Needed: the input piece of a strain wave gear, which turns with the motor shaft and holds a thin ball bearing oval. Depths start at its front face.

- Bearing: bore 45.212 mm while round, 9.015 wide, front flush with the face. It must be sprung 0.3 mm out on one axis and 0.3 in on the other; its limit is 0.4. It must not creep backward. Its cage begins at 49.5 mm diameter.
- The gears it serves vary, so the wave that just removes backlash differs by up to 0.024 mm from unit to unit.
- Shaft: 11 mm, with a 4 x 4 key, 12.8 over bore and keyway.
- A hub or puller is held by four M5 screws on a 32 mm circle.
- Torque 5.1 Nm at worst; speed up to 5,500 rpm. The fitter has to see which way the oval lies. Grease, 70 °C; 10,000 a year.

The seat is an ellipse of 45.83 x 44.63 mm: the bearing's bore plus 0.02 of press, with 0.3 added and taken away on the two radii. The press only takes up the bearing's clearance, so the wave keeps its height.

C45 bar is enough for the load. On the key, 5.1 Nm is 930 N; over a length of 18 mm and a height of 1.5 that is 34 MPa. A hub 20 across carries the bore back to that 18 mm.

The piece is turned, drilled and tapped, the oval milled and the keyway broached. Ovals are made and gauged in nine classes, 0.003 apart, which spans the 0.024 of variation between gears.

Behind the seat a collar of 47.5 mm stops the bearing. It stands at least 0.8 above the oval all round, yet stays inside the cage. The four M5 threads run through the collar's body, clear of the hub. The keyway lies on the short axis and so shows the fitter how the oval stands.

CAD program (FreeCAD, mm):

```python
"""Cam. The oval's long axis lies along X, the keyway on its short one."""

import math

import FreeCAD as App
import Part
from FreeCAD import Vector

EDGE = 0.5  # chamfer of outer edges
LEAD = 0.3  # lead-in of pilots and seats
HOLE_EDGE = 0.2  # chamfer of holes and thin rings
M5 = dict(d=5, pitch=0.8, drill=4.2)
FLEX_BORE = 45.212
FLEX_W = 9.015
WAVE = 0.3  # in the balls' plane the cam springs bearing and flexspline out and in by this much; the bearing allows 0.4
CAM_BORE, KEY_W, KEY_OVER = 11, 4, 12.8
CAM_PRESS = 0.02  # in the bearing's bore: it only takes up the bearing's radial clearance, so the wave keeps its height
CAM_R = (FLEX_BORE + CAM_PRESS) / 2
CAM_T, COLLAR_D = 11.5, 47.5  # the bearing stops on the collar
CAM_L, HUB_D, HUB_FILLET = 18, 20, 1  # hub
CAM_CIRCLE, CAM_HOLES = 32, 4

X, Z = Vector(1, 0, 0), Vector(0, 0, 1)

collar, hub = COLLAR_D / 2, HUB_D / 2

ellipse = Part.Ellipse(Vector(0, 0, 0), CAM_R + WAVE, CAM_R - WAVE).toShape()
oval = Part.Face(Part.Wire([ellipse])).extrude(Z * -FLEX_W)
top = [e for e in oval.Edges if abs(e.BoundBox.ZMin) < 1e-3 and abs(e.BoundBox.ZMax) < 1e-3]
oval = oval.makeChamfer(LEAD, top)

# collar and hub, with their chamfers and the fillet between them
fillet_start = Vector(hub, 0, -CAM_T - HUB_FILLET)
fillet_end = Vector(hub + HUB_FILLET, 0, -CAM_T)
bend = HUB_FILLET * (1 - math.sqrt(0.5))
fillet_mid = Vector(hub + bend, 0, -CAM_T - bend)
inner = Part.makePolygon([
    Vector(collar, 0, -FLEX_W),
    Vector(0, 0, -FLEX_W),
    Vector(0, 0, -CAM_L),
    Vector(hub - EDGE, 0, -CAM_L),
    Vector(hub, 0, -CAM_L + EDGE),
    fillet_start,
])
outer = Part.makePolygon([
    fillet_end,
    Vector(collar - EDGE, 0, -CAM_T),
    Vector(collar, 0, -CAM_T + EDGE),
    Vector(collar, 0, -FLEX_W),
])
arc = Part.Arc(fillet_start, fillet_mid, fillet_end).toShape()
section = Part.Face(Part.Wire(inner.Edges + [arc] + outer.Edges))
cam = oval.fuse(section.revolve(Vector(0, 0, 0), Z, 360)).removeSplitter()

# bore, chamfered at both ends
r = CAM_BORE / 2
cam = cam.cut(Part.makeCylinder(r, CAM_L + 2, Vector(0, 0, -CAM_L - 1)))
cam = cam.cut(Part.makeCone(r + LEAD, r, LEAD, Vector(0, 0, 0), -Z))
cam = cam.cut(Part.makeCone(r + LEAD, r, LEAD, Vector(0, 0, -CAM_L), Z))

# holes, chamfered at the top
r = M5["d"] / 2
for i in range(CAM_HOLES):
    place = App.Rotation(Z, i * 360 / CAM_HOLES).multVec(X * (CAM_CIRCLE / 2))
    cam = cam.cut(Part.makeCylinder(r, CAM_L + 2, place + Z, -Z))
    cam = cam.cut(Part.makeCone(r + HOLE_EDGE, r, HOLE_EDGE, place, -Z))

# keyway
key_h = KEY_OVER - CAM_BORE / 2
cam = cam.cut(Part.makeBox(KEY_W, key_h, CAM_L + 2, Vector(-KEY_W / 2, -key_h, -CAM_L - 1)))

result = cam
Part.show(result)
```
